Inside a sleeve, a hardened worm needs a plain bearing at its blind end. Along the worm, with zero at the middle of its thread, the sleeve ends at -60 mm and the worm's neck begins at -36 mm. The sleeve's bore is 38 mm and the journal is ground to 19.96 mm.

On one of the product's two worms, grease is pumped into the room behind the sleeve and has to get past this bearing to the teeth. The worm is turned by hand, one or two turns a second at most. The tooth forces put about 500 N across the bearing. End thrust is taken elsewhere. Each table has two such worms, so 60 bearings a year.

Slow turning, grease and a hardened journal suit a plain phosphor bronze bush. It is turned with bore and seat in one chucking, so that the worm runs true to its sleeve.

The bore is 20 mm, for 0.04 mm of clearance. At 22 mm long the bush fills the space and stays 2 mm off the worm's neck, so it can't pick up thrust. Its pressure is 500 / (20 x 22) = 1.1 MPa, very low for bronze.

The outside is 37.96 mm: the 0.04 mm gap is for retaining compound, which avoids a press fit that would close the bore. A 4 mm hole runs lengthwise through the wall on a 14.5 mm radius, midway between bore and outside, with 2.5 mm of metal on each side. It lets the grease through to the teeth.

CAD program (OpenSCAD, mm):

```openscad
// Far bush. Its z = 0 lies at the sleeve's end, at -60 mm along the worm, and z runs toward the worm's thread.

$fn = 96;

BOND = 0.04;  // gap for retaining compound, off the spigot
EDGE = 0.5;  // broken edges
SLEEVE_BORE = 38;
SHAFT_D = 20;
FAR_BUSH_L = 22;
PASSAGE_D = 4;  // lets grease through the far bush to the mesh
PASSAGE_R = 14.5;
eps = 0.5;

module tube(d, bore, length, edge = EDGE) {
    r = d / 2;
    bore_r = bore / 2;
    rotate_extrude()
        polygon([
            [bore_r + edge, 0],
            [r - edge, 0],
            [r, edge],
            [r, length - edge],
            [r - edge, length],
            [bore_r + edge, length],
            [bore_r, length - edge],
            [bore_r, edge]
        ]);
}

difference() {
    tube(SLEEVE_BORE - BOND, SHAFT_D, FAR_BUSH_L);

    // grease passage
    translate([-PASSAGE_R, 0, -eps])
        cylinder(d = PASSAGE_D, h = FAR_BUSH_L + 2 * eps);
}
```
